Each rotor of a 285 g drone is driven by a small motor through one pair of spur gears. One part must hold motor and rotor shaft in mesh inside a round pod.

Datum: rotor axis; height 0 at the top of the large gear's rim.

- Rotor shaft 2.5 mm, in two bearings 6 mm outside and 2.6 mm wide. Their outer faces are at +0.4 and +22.8 mm. The large gear below them and a collar above are pressed on the shaft and keep them in.
- Motor 10 mm across and 20 mm long, its axis 12.6 mm inboard and its front face down at +1.4 mm. Its pinion, 4.6 mm across, is already on its shaft when the motor goes in from above. A rib of the pod's upper shell then stands 0.3 mm over the motor and keeps it down.
- Three bosses, 2.9 mm across with 1.05 mm pilot holes, have tops at +7.3 mm. They stand 13.3 mm to each side and 21.2 mm inboard.
- Room: a sphere of 16.2 mm radius centred at +8.8 mm, open inboard into an arm 16 mm wide. Two posts that join the pod's shells stand in it, 11.1 mm inboard and 9.4 mm to each side, up to 5.4 mm across.
- Thrust 1.2 N upward, torque 16 mN m either way. The motor runs hot.
- No adjustment of the mesh. 400,000 a year.

Since nobody may adjust the mesh, a single moulding holds both axes. One mould half forms the seats of the motor and the upper bearing, the other the seat of the lower bearing next to the gears, so the halves must meet closely to keep the 12.6 mm. Polycarbonate stands the motor's heat better than ABS.

The motor drops into a sleeve onto a 1 mm floor. The bore is 10.03 mm at the floor and widens upward for draft, so the foot sets the mesh. The motor is bedded in silicone adhesive, which leaves the plastic unstrained. Two 4 mm slots let air reach the can.

The bearings press lightly against shoulders at the two ends of a tower, 19.8 mm apart between centres. The rotor's lift pushes the lower bearing onto its shoulder.

Three ears sit over the bosses with 0.25 mm of play for the shrinkage of both mouldings, and are screwed down. Thin webs tie them to tower and sleeve. The parting line runs under the ears, with draft both ways.

The model, in build123d:

```python
"""Drive frame. Drafted both ways from the underside of its ears.

Origin: on the rotor's axis at the frame's foot, 0.4 mm above the brief's datum; the motor lies toward -X.
The constants give heights from the drone's floor, where the foot is at FRAME_Z.
"""

import math
from build123d import *

SEAM = 68
SCREW_D = 1.4
LEAD_IN = 0.3  # depth of the chamfer at the mouth of the motor's sleeve
MODULE = 0.4
PINION_TEETH = 9
GEAR_TEETH = 54
CENTRES = MODULE * (PINION_TEETH + GEAR_TEETH) / 2
MOTOR_D = 10
MOTOR_PLAY, SLEEVE_SLOT = 0.03, 4  # the foot of the sleeve sets the mesh, and two slots let air at the can
FRAME_Z, FRAME_WALL, TOWER_TOP, TOWER_D, SLEEVE_TOP = 59.6, 1.0, 82, 8.2, 72
EARS = [(0, 13.3), (0, -13.3), (-21.2, 0)]
EAR_Z, EAR_SEAT, EAR_D, EAR_BOSS, EAR_PLAY, WEB_TOP = 65, 66.5, 4.8, 2.9, 0.25, 70  # each ear sits over a boss of the lower shell and is screwed to it
BEARING = (2.5, 6, 2.6)  # 682XZZ: bore, outside, width
ON_BASE = (Align.CENTER, Align.CENTER, Align.MIN)
ADD = Mode.ADD
CUT = Mode.SUBTRACT
CENTRE = [(0, 0)]


def slope(degrees):
    return math.tan(math.radians(degrees))


def post(spots, foot, tip, d, mode=ADD, draft=0.6):
    """Round posts or holes, d across at the height tip and growing by the draft toward the height foot."""
    high, r = abs(tip - foot), d / 2
    wide = r + high * slope(draft)
    with Locations(*[(x, y, min(foot, tip)) for x, y in spots]):
        if draft:
            Cone(*((wide, r) if tip > foot else (r, wide)), high, align=ON_BASE, mode=mode)
        else:
            Cylinder(r, high, align=ON_BASE, mode=mode)


def lead_in(spots, mouth, way, d, mode=CUT, lead=LEAD_IN):
    """The chamfer at the mouths of holes, d across, that run up (1) or down (-1) from that height."""
    post(spots, mouth, mouth + way * lead, d, mode, 45)


def pad(spots, size, foot, tip, mode=ADD, draft=0.6, r=0):
    """Rectangular ribs or pockets, of that size at the height tip and growing by the draft toward the height foot."""
    grow = abs(tip - foot) * slope(draft)
    with BuildSketch(Plane((0, 0, foot), (1, 0, 0), (0, 0, tip - foot))) as base:
        with Locations(*[(x, y if tip > foot else -y) for x, y in spots]):
            w, h = size[0] + 2 * grow, size[1] + 2 * grow
            RectangleRounded(w, h, r + grow) if r else Rectangle(w, h)
    extrude(base.sketch, abs(tip - foot), taper=draft, mode=mode)


motor, top, ear, sleeve, (_, seat, wide) = [(-CENTRES, 0)], TOWER_TOP - FRAME_Z, EAR_Z - FRAME_Z, SLEEVE_TOP - FRAME_Z, BEARING
with BuildPart() as frame:
    for spots, d, high in ((CENTRE, TOWER_D, top), (motor, MOTOR_D + 2.4, sleeve)):
        post(spots, ear, high, d)
        post(spots, ear, 0, d + 2 * (high - 2 * ear) * slope(0.6))
    pad([(-5.3, 0)], (3.4, 2), ear, sleeve - 1)
    pad([(-5.3, 0)], (3.4, 2.05), ear, 0)
    for tip, short in ((WEB_TOP - FRAME_Z, 0), (0.9, 0.1)):
        pad(CENTRE, (1.2, 2 * (EARS[0][1] - 1.95 - short)), ear, tip)
        pad([(EARS[2][0] + 2.9, 0)], (2 - 2 * short, 3), ear, tip)
    post(EARS, ear, SEAM - FRAME_Z, EAR_D)
    post(EARS, ear, EAR_SEAT - FRAME_Z, EAR_BOSS + EAR_PLAY, CUT, 0)
    lead_in(EARS, ear, 1, EAR_BOSS + EAR_PLAY, lead=0.2)
    post(EARS, ear, SEAM - FRAME_Z, SCREW_D + EAR_PLAY, CUT, 0)
    # The motor slips home on the floor and is bedded in silicone adhesive, which bears its heat and leaves the polycarbonate unstressed.
    # Both bearings are pressed lightly on shoulders. Gear and collar keep the bearings in, and a rib of the upper shell the motor
    post(motor, sleeve, FRAME_WALL, MOTOR_D + MOTOR_PLAY, CUT, 0.55)
    post(motor, sleeve, sleeve - LEAD_IN, MOTOR_D + MOTOR_PLAY + 0.2, CUT, 35)
    pad(motor, (SLEEVE_SLOT, 2 * MOTOR_D), sleeve, ear, CUT)
    post(motor, 0, FRAME_WALL, 5.4, CUT, 0)
    post(CENTRE, top, 0, seat - 1.3, CUT)
    for mouth, way in ((0, 1), (top, -1)):
        post(CENTRE, mouth, mouth + way * wide, seat - 0.03, CUT, 0)
        post(CENTRE, mouth, mouth + way * 0.3, seat - 0.03, CUT, 35)

result = frame.part
```
